Design the part that joins motor, gear and rotor bearing in a robot joint's drive. Measure from its front face. There an Ø85 gear ring bears, with an Ø68 pilot 3 mm high, held by twelve M4 screws on Ø75, the first at 15°, that reach 6 mm in. Angles run anticlockwise, seen from the rear. The rotor's front bearing, 25 × 32 × 4, begins at 3 mm and is kept by a cap with three M3 screws on Ø41; gear thrust on it peaks near 130 N. The Ø70 stator lies from 12.5 to 22.5 mm, and its windings, Ø53.6 to Ø66 with ends bevelled 1 × 1.25 mm, stand out 5 mm on each side. At 30 mm an Ø85 rear flange closes the drive, with a pilot in the stator's bore and five M3 screws on Ø77, at 60°, 180°, 254°, 276° and 300°. Cables pass the rear at 0°, through a notch 22 mm wide in the flange. Motor torque peaks at 1.9 N m.

Bearing and gear must share one axis, or the fine teeth mesh unevenly. So the bearing's seat and the Ø68 gear pilot open to the same side and are bored together. The piece is turned from 6061 bar, Ø85 and 30 mm long.

A web between the two sides carries the bearing against an Ø30 shoulder. The seat is 0.01 mm under the bearing's size. A ring-shaped trough, 1.5 mm deep, keeps the windings 1 mm off its floor; their bevel clears its inner edge by 0.6 mm.

The stator is bonded in a Ø70.05 bore against a shoulder. At 1.9 N m the bond sees 54 N over 2200 mm², about 0.02 MPa, so it needs no key.

The wall round the stator is 7.5 mm thick and takes the rear M3 threads; the M4 threads end in front of the stator. A notch 22 mm wide and 7 mm deep lets the cables past.

CAD program (build123d, mm):

```python
"""Large motor housing. Its front face lies at z = 58, and its rear is up, at z = 88."""

import math
from types import SimpleNamespace as Sizes
from build123d import *

PITCH = {3: 0.5, 4: 0.7, 5: 0.8, 6: 1, 8: 1.25}
BREAK = 0.3  # chamfer on turned edges
SNUG = 0.01  # interference of the thin bearings on their journals and in the front seat; the rear seat has as much play
DRILL_POINT = 118
WALL = 4  # castings
CAST_FILLET = 2.5
PILOT, FLANGE_PILOT = 3, 1.5  # height of the pilots that centre a gear set, and of the rear flange's
BEARING_W = 4
CAP_NIP = 0.15
CAP_SCREWS = (0, 120, 240)
WASHER_H = 1.5
RING_EDGE, RING_PLAY = 1.5, 0.1  # a retaining ring on the shaft's nose shuts in wave generator and front bearing
BOLTS, BOLT_TURN = 12, 15  # through each drive; every third one holds the cartridge together
FLANGE_SCREWS = (60, 180, 300)
NOTCH_W = 22  # cable way past the motor
BRAKE_HUB = 4
BRAKE_FLOAT = 0.4
POST_H = 3
MOTOR_RING_GAP = 2.2
OUTPUT_RING_GAP = 1.3
SHIM = 0.6  # under the output ring; it is chosen so that the ring's gap, gauged from the posts, holds within 0.05
BOARD_T = 1.6
SPREADER_TURN = 265
SPREADER_ARC = 44


def stations(s):
    """Adds the heights along a joint's axis that follow from its sizes."""
    s.room = s.od - 2 * WALL
    s.throat = s.socket - 6
    s.ring1 = s.cup0 - PILOT
    s.spline0 = s.cup0 + s.cup_depth
    s.spline1 = s.spline0 + s.spline_w
    s.groove0 = s.spline0 + RING_EDGE
    s.groove1 = s.groove0 + s.ring_t + RING_PLAY
    s.seat0 = s.spline1 + PILOT
    s.web0 = s.seat0 + CAP_NIP
    s.seat1 = s.seat0 + BEARING_W
    s.web1 = s.seat1 + 1
    s.stack0 = s.seat1 + 0.5 + s.winding
    s.stack1 = s.stack0 + s.stack
    s.flange0 = s.stack1 + s.winding + 1
    s.case1 = s.flange0 + FLANGE_PILOT
    s.brake0 = s.case1 + 2.5
    s.washer1 = s.brake0 - 0.5
    s.rear1 = s.washer1 - WASHER_H
    s.rear0 = s.rear1 - BEARING_W
    s.brake1 = s.brake0 + s.brake_h
    s.board0 = s.brake1 + POST_H
    s.board1 = s.board0 + BOARD_T
    s.tube1 = s.board0 - MOTOR_RING_GAP
    s.tube_end = s.tube1 - SHIM
    s.cap1 = s.board0 - OUTPUT_RING_GAP
    s.hub0 = s.brake0 + BRAKE_HUB + BRAKE_FLOAT
    s.shaft1 = s.tube1 - 3
    s.lid_r = s.od / 2 - s.lid_h - 1
    s.shaft_end = s.journal - 1
    s.ring_seat = s.shaft_end - 1.6
    s.brake_pilot = s.bearing + 3
    s.cap_circle = s.bearing + 9
    s.stator_seat = s.stator + 0.05
    return s


LARGE = stations(Sizes(
    od=96, branch_d=95, branch_z=57, branch_x=61, rim=109, lid_h=9, blend=7,
    branch_room=82, spigot=87, socket=78, radial=10, lip0=9, lip1=13, lip_bore=66, drive_d=85,
    bolt=4, bolt_circle=75, mount_screw=55, cartridge_screw=45, cartridge_head=19, cup0=26, rollers=60, roller=4, pilot=68, pilot_band=0.02,
    out_circle=48, out_n=8, out_bolt=5, out_screw=14, out_pin=(5, 12), cup_pin=(4, 10), recess=58, tube_seat=20, seat_band=0.013, tube=18, tube_bore=15, bush_l=8, seal_d=30, seal_w=4,
    ratio=120, pitch_d=63.5, cup_depth=22, spline_w=10, cup_boss=40, cup_boss_h=5, cup_circle=30, cup_n=8, cup_bolt=5, cup_screw=12,
    journal=25, bearing=32, stator=70, stack=10, winding=5, rim_w=2, gap_d=51, rotor_bore=40, groove_d=22.9, ring_t=1.2, ring_w=2.4, waves=4,
    flange_circle=77, spreader_screws=(SPREADER_TURN - SPREADER_ARC / 4, SPREADER_TURN + SPREADER_ARC / 4), brake_d=64, brake_h=10, way=41,
    motor_plug=(15, -29.5), motor_turn=-45, motor_pitch=3.5, motor_mouth=14, motor_reach=24))
UP = (Align.CENTER, Align.CENTER, Align.MIN)
DOWN = (Align.CENTER, Align.CENTER, Align.MAX)
FLIP = Rot(180, 0, 0)


def half_section(points, rounded=()):
    """The sketch of a round piece, from its corners (radius, height); those in rounded get a casting's fillet."""
    with BuildSketch(Plane.XZ) as sketch:
        Polygon(*points, align=None)
        for corner in rounded:
            fillet(sketch.vertices().sort_by_distance(corner)[0], CAST_FILLET)
    return sketch.sketch


def broken(points, size=BREAK):
    """The same corners, with a chamfer on each square outside edge."""
    turn = math.copysign(1, sum(a[0] * b[1] - b[0] * a[1] for a, b in zip(points, points[1:] + points[:1])))
    out = []
    for before, p, after in zip(points[-1:] + points[:-1], points, points[1:] + points[:1]):
        a, b = Vector(*before) - Vector(*p), Vector(*after) - Vector(*p)
        if p[0] > 0 and min(a.length, b.length) > 2.5 * size and turn * b.normalized().cross(a.normalized()).Z > 0.99:
            out += [(p[0] + size * v.X / v.length, p[1] + size * v.Y / v.length) for v in (a, b)]
        else:
            out.append(p)
    return out


def ring_corners(bore, outer, z0, z1):
    return [(bore / 2, z0), (outer / 2, z0), (outer / 2, z1), (bore / 2, z1)]


def around(diameter, angles, z=0):
    """Places on a bolt circle."""
    return [Rot(0, 0, a) * Pos(diameter / 2, 0, z) for a in angles]


def evenly(count, first=0):
    return [first + 360 * k / count for k in range(count)]


def drill_depth(thread, depth):
    return depth + 3 * PITCH[thread]


def drilled(d, depth):
    """A drill's hole below z = 0, with its point."""
    with BuildPart() as hole:
        revolve(half_section([(0, 0), (d / 2, 0), (d / 2, -depth), (0, -depth - d / 2 / math.tan(math.radians(DRILL_POINT / 2)))]), Axis.Z)
    return hole.part


def tapped(thread, depth):
    """A blind thread below z = 0, with its deeper core hole."""
    with BuildPart() as hole:
        Cylinder(thread / 2, depth, align=DOWN)
        add(drilled(thread - PITCH[thread], drill_depth(thread, depth)))
    return hole.part


def bolt_angles(cartridge=None):
    """All bolts through a drive, those that hold the cartridge together, or those that mount it."""
    return [a for k, a in enumerate(evenly(BOLTS, BOLT_TURN)) if cartridge in (None, k % 3 == 1)]


def trough(s):
    """Inner radius, outer radius and floor of the room for the windings' front end."""
    return s.gap_d / 2 + 1.1, s.stator / 2 - s.rim_w / 2, s.stack0 - s.winding - 1


def motor_housing_corners(s):
    """The front bearing's seat and the gear's pilot open to the same side, and are bored together."""
    winding, seat, shoulder = trough(s)[1], (s.bearing - SNUG) / 2, s.bearing / 2 - 1
    return broken([(s.pilot / 2, s.spline1), (s.drive_d / 2, s.spline1), (s.drive_d / 2, s.case1), (s.stator_seat / 2, s.case1),
                   (s.stator_seat / 2, s.stack0), (winding, s.stack0), (winding, s.web1), (shoulder, s.web1), (shoulder, s.seat1),
                   (seat, s.seat1), (seat, s.web0), (s.pilot / 2, s.web0)])


def bolt_thread(s):
    """Depth of the threads that the long bolts end in."""
    return max(s.lip0 + s.mount_screw, s.cartridge_head + s.cartridge_screw) - s.spline1 + 1.5


FLANGE_THREAD = 7.5


def flange_screws(s, z=0):
    """Those of the rear flange; three also hold a brake behind it, and two a heat spreader."""
    return around(s.flange_circle, FLANGE_SCREWS + s.spreader_screws, z)


s = LARGE

inner, outer, floor = trough(s)
with BuildPart() as part:
    revolve(half_section(motor_housing_corners(s)), Axis.Z)
    revolve(half_section(ring_corners(2 * inner, 2 * outer, floor, s.web1)), Axis.Z, mode=Mode.SUBTRACT)
    with Locations(*[at * FLIP for at in around(s.bolt_circle, bolt_angles(), s.spline1)]):
        add(tapped(s.bolt, bolt_thread(s)), mode=Mode.SUBTRACT)
    with Locations(*around(s.cap_circle, CAP_SCREWS)):
        Hole(3 / 2, s.rim)
    with Locations(*flange_screws(s, s.case1)):
        add(tapped(3, FLANGE_THREAD), mode=Mode.SUBTRACT)
    with Locations((s.stator / 2, 0, s.stack1 + 0.5)):
        Box(20, NOTCH_W, 10, align=UP, mode=Mode.SUBTRACT)

result = part.part
```
